We need a holder for a standard servo in a walking robot's hips and wrist; one design must serve left and right, 3,900 a year.

Datum: the underside of the servo's ears, at the middle of its case. The case is 40 x 20 mm and reaches 26.5 mm down. Ear holes are 4.3 mm on 49.5 x 10. The output points up, 10 mm from the middle, towards either end. A lead grommet sticks out 2.5 mm at that end, 22 mm down.

Below the output, in line with it, sits a bought self-clinching M3 standoff, 3 mm long with a 4.2 mm barrel. Its lower end must lie 32.4 mm below datum.

In the hip, two holders are bolted back to back and crossed at 90°, each with its mating face 15 mm from the servo's long centreline, by four M3 on a 14 mm circle centred 18 mm down. In the wrist, a strap is bolted to that face with the same pattern, 7.25 mm down and 10 mm from the middle. In walking the hip joint carries 0.8 N m.

The holder has to grip the ears, reach under the servo and offer a flat back. One piece of 2 mm 5052 does it, laser-cut, with the floor and two tabs bent from the back plate. The front stays open, so the servo slides in sideways and its grommet never has to pass through a window.

The floor's outer face lies 31.4 mm down, so the 3 mm standoff comes out 1 mm below it, at 32.4. Inside, 2.9 mm stays free under the servo for the end of the pivot screw. The back leaves 3 mm behind the case, enough for M3 heads or nuts 2.4 mm high.

All holes are symmetrical about the middle, so either hand of servo fits. At the crossed joint, 0.8 N m over 14 mm pulls a screw with 57 N. Between the tabs the back runs on to 4.5 mm above datum.

The holes beside the bends and those for the standoff are drilled after bending, so the bends can't shift or distort them. Black anodising finishes it.

CAD program (FreeCAD, mm):

```python
"""Servo bracket."""

import math

import FreeCAD as App
import Part
from FreeCAD import Vector

SHEET = 2
BEND_R = 2
BEND_OUT = BEND_R + SHEET
M3_HOLE = 3.2  # ISO 273, fine
M4_HOLE = 4.3  # ISO 273, fine
HUB_HOLE = 8  # clears a horn's centre screw
HORN_PCR = 7  # 25T disc horn: four M3 on a circle of 14
SERVO_OFFSET = 10  # from the output to the middle of the case
EAR_PITCH = (49.5, 10)
HORN_TOP = 19
BEARING_W = 4
BEARING_FLANGE_T = 0.9
STANDOFF_D, STANDOFF_L = 4.2, 3  # M3 x 3: its barrel bears on the inner ring only
PIVOT_GAP = (BEARING_W - BEARING_FLANGE_T - SHEET) + (STANDOFF_L - SHEET)
FORK = 52.5  # between the two plates that the joint turns in, one above the output and one below the standoff
BRACKET_L = 58
BRACKET_BACK = 15  # leaves 3 behind the servo for heads and nuts
BRACKET_REACH = 11  # tabs and floor, past the servo's middle
BRACKET_FLOOR = FORK - HORN_TOP - PIVOT_GAP
FLOOR_L = 41
CREST_L, CREST_TOP, CREST_R = 36, 4.5, 4
RELIEF_DEPTH = 5.25
WING_DROP = 22
WING_HOLE, WING_HOLE_X, WING_HOLE_DROPS = 3.7, 24.5, (8, 17.5)
SIDE_HUB_DROP, MID_HUB_DROP = FORK / 2 - HORN_TOP, 18  # the side hubs lie midway in the fork
BRACKET_CORNER = 2
TOL = 0.01


def hub_pattern(centre=HUB_HOLE):
    """The holes that take a horn or another bracket."""
    holes = [Part.makeCylinder(centre / 2, SHEET)]
    for x, y in ((HORN_PCR, 0), (0, HORN_PCR), (-HORN_PCR, 0), (0, -HORN_PCR)):
        holes.append(Part.makeCylinder(M3_HOLE / 2, SHEET, Vector(x, y, 0)))
    return Part.makeCompound(holes)


HUB = hub_pattern()
SMALL_HUB = hub_pattern(STANDOFF_D)


def bracket_back_holes():
    """x along the servo, y up from the tabs."""
    holes = [
        HUB.translated(Vector(x, -drop, 0))
        for x, drop in ((-SERVO_OFFSET, SIDE_HUB_DROP), (SERVO_OFFSET, SIDE_HUB_DROP), (0, MID_HUB_DROP))
    ]
    for x in (-1, 1):
        for drop in WING_HOLE_DROPS:
            holes.append(Part.makeCylinder(WING_HOLE / 2, SHEET, Vector(x * WING_HOLE_X, -drop, 0)))
    return Part.makeCompound(holes)


def front_outline():
    """Wings above, a shorter floor below."""
    def at(x, z):
        return Vector(x, -BRACKET_L / 2, z)

    floor_x, crest_x, wing_x = FLOOR_L / 2, CREST_L / 2, BRACKET_L / 2
    corner_x, corner_z = wing_x - BRACKET_CORNER, BRACKET_CORNER - WING_DROP
    bulge = BRACKET_CORNER * math.sqrt(0.5)
    edges = [
        Part.makeLine(at(-crest_x, -BEND_OUT), at(crest_x, -BEND_OUT)),
        Part.makeLine(at(-floor_x, -BRACKET_FLOOR), at(floor_x, -BRACKET_FLOOR)),
    ]
    for s in (-1, 1):
        edges.append(Part.Arc(
            at(s * crest_x, -BEND_OUT),
            at(s * (floor_x - relief_w / 2), -RELIEF_DEPTH),
            at(s * floor_x, -BEND_OUT),
        ).toShape())
        edges += Part.makePolygon([
            at(s * floor_x, -BEND_OUT),
            at(s * floor_x, 0),
            at(s * wing_x, 0),
            at(s * wing_x, corner_z),
        ]).Edges
        edges.append(Part.Arc(
            at(s * wing_x, corner_z),
            at(s * (corner_x + bulge), corner_z - bulge),
            at(s * corner_x, -WING_DROP),
        ).toShape())
        edges += Part.makePolygon([
            at(s * corner_x, -WING_DROP),
            at(s * floor_x, -WING_DROP),
            at(s * floor_x, -BRACKET_FLOOR),
        ]).Edges
    return Part.Face(Part.Wire(Part.sortEdges(edges)[0]))


back_holes = bracket_back_holes()
relief_w = (FLOOR_L - CREST_L) / 2

# floor, back and tabs
depth = BRACKET_REACH + BRACKET_BACK
outside = Part.makeBox(BRACKET_L, depth, BRACKET_FLOOR, Vector(-BRACKET_L / 2, -BRACKET_REACH, -BRACKET_FLOOR))
outside = outside.makeFillet(BEND_OUT, [
    e for e in outside.Edges
    if e.CenterOfMass.y > BRACKET_BACK - TOL and abs(e.CenterOfMass.x) < TOL
])
inside = Part.makeBox(
    BRACKET_L + 2 * SHEET, depth, BRACKET_FLOOR - 2 * SHEET,
    Vector(-BRACKET_L / 2 - SHEET, -BRACKET_REACH - SHEET, SHEET - BRACKET_FLOOR),
)
inside = inside.makeFillet(BEND_R, [
    e for e in inside.Edges
    if e.CenterOfMass.y > BRACKET_BACK - SHEET - TOL and abs(e.CenterOfMass.x) < TOL
])
bracket = outside.cut(inside)

front = front_outline().extrude(Vector(0, BRACKET_L, 0))
bracket = bracket.common(front)

# the back runs on between the tabs
crest = Part.makeBox(CREST_L, SHEET, BEND_OUT + CREST_TOP, Vector(-CREST_L / 2, BRACKET_BACK - SHEET, -BEND_OUT))
crest = crest.makeFillet(CREST_R, [
    e for e in crest.Edges
    if e.CenterOfMass.z > CREST_TOP - TOL and abs(e.CenterOfMass.x) > CREST_L / 2 - TOL
])
bracket = bracket.fuse(crest).removeSplitter()

# free corners of the tabs and the floor
bracket = bracket.makeFillet(BRACKET_CORNER, [
    e for e in bracket.Edges
    if e.BoundBox.YMax < -BRACKET_REACH + TOL and e.BoundBox.XLength < TOL
])

back = App.Placement(Vector(0, BRACKET_BACK, 0), App.Rotation(Vector(1, 0, 0), 90))
bracket = bracket.cut(back_holes.transformed(back.toMatrix()))

ear_holes = [
    Part.makeCylinder(M4_HOLE / 2, SHEET, Vector(x * EAR_PITCH[0] / 2, y * EAR_PITCH[1] / 2, -SHEET))
    for x in (-1, 1) for y in (-1, 1)
]
bracket = bracket.cut(Part.makeCompound(ear_holes))

for x in (-SERVO_OFFSET, SERVO_OFFSET):
    bracket = bracket.cut(SMALL_HUB.translated(Vector(x, 0, -BRACKET_FLOOR)))

result = bracket.removeSplitter()
Part.show(result)
```
